- Keeps a servo's bay free when rigid foam is poured into a wing or tail panel, and holds the bay's cover.
- Datum: the servo arm's plane x = 0, middle of the cover y = 0, inside of the lower skin z = 0.
- Skin opening: x −17.3 to 52.3, y ±30.3. The part bonds to the skin round it.
- Cover: 1.5 thick, outside; four 2.2 × 6.5 tapping screws at x −12 and 47, y ±22.
- Servo, fixed to the cover: x 4 to 36, y ±18, 15 high, with lugs out to y ±25. Its shaft is 9 to one side of the middle, left or right by hand.
- Lead: arrives in a 12 mm tube, within a few degrees of x, at y 0, z 9, from the −x side.
- Height available: 20.
- The servo's stall puts 167 N on the linkage, and so on the cover.
- 240 a year, one pattern for both hands.

Foam finds every gap, so this is a closed hood, open only to the cover and the lead's tube. Sintered nylon gives the hood, floor and screw bosses in one thin piece.

The room inside is 49 × 53 and 16.5 high, which leaves 1.5 mm above the servo and beyond its lugs. Walls are 1 mm and the floor is 1.2 mm. The floor measures 85 × 63 and laps the skin by 7.7 mm at the ends, where there is room to bond.

Four bosses, 6 mm across and 7 high, share the 167 N, on average 42 N each. Their 1.7 mm holes are blind and 5.8 deep. The screws enter by 5 mm, and no foam can reach the threads.

Everything is symmetrical about y = 0, so the same part, turned round, serves the other hand. The tube's hole is 12.3 mm.

The part in CadQuery (millimetres):

```python
"""Servo frame. Its own y = 0 is its middle, so that turned about it serves the other hand."""

import cadquery as cq

CONDUIT_D = 12
CONDUIT_Z = 9
COVER_X = (-17, 52)
COVER_Y = (-39, 21)
COVER_SCREWS = ((-12, 47), (-31, 13))
SERVO_BAY_X, SERVO_BAY_Y, SERVO_ROOM_H = (-7, 42), (-35.5, 17.5), 16.5  # inside a servo's box
SERVO_LEDGE, SERVO_FLOOR, SERVO_WALL, SCREW_BOSS = (8, 1.5), 1.2, 1, (6, 7)  # the box's floor laps the skin round the cover
SERVO_MIDDLE = sum(COVER_Y) / 2


def rounded(xs, ys, grow, radius, height):
    return (
        cq.Workplane("XY", origin=(sum(xs) / 2, sum(ys) / 2, 0))
        .box(xs[1] - xs[0] + 2 * grow[0], ys[1] - ys[0] + 2 * grow[1], height, centered=(True, True, False))
        .edges("|Z")
        .fillet(radius)
    )


COVER_SCREW_AT = [(x, y) for x in COVER_SCREWS[0] for y in COVER_SCREWS[1]]

# A hood on a floor that is bonded over a cover's opening in the lower skin
floor = rounded(COVER_X, COVER_Y, SERVO_LEDGE, 3, SERVO_FLOOR)
hood = rounded(SERVO_BAY_X, SERVO_BAY_Y, (SERVO_WALL, SERVO_WALL), 2 + SERVO_WALL, SERVO_ROOM_H + SERVO_WALL)
bosses = cq.Workplane("XY").pushPoints(COVER_SCREW_AT).circle(SCREW_BOSS[0] / 2).extrude(SCREW_BOSS[1])

# It is open only to its cover and its conduit. The holes for the cover's screws are blind.
room = rounded(SERVO_BAY_X, SERVO_BAY_Y, (0, 0), 2, SERVO_ROOM_H)
screw_holes = cq.Workplane("XY").pushPoints(COVER_SCREW_AT).circle(0.85).extrude(SCREW_BOSS[1] - 1.2)
conduit = (
    cq.Workplane("YZ", origin=(COVER_X[0], SERVO_MIDDLE, CONDUIT_Z))
    .circle((CONDUIT_D + 0.3) / 2)
    .extrude(-COVER_X[0])
)

result = (
    floor.union(hood)
    .union(bosses)
    .cut(room)
    .cut(screw_holes)
    .cut(conduit)
    .translate((0, -SERVO_MIDDLE, 0))
)
```
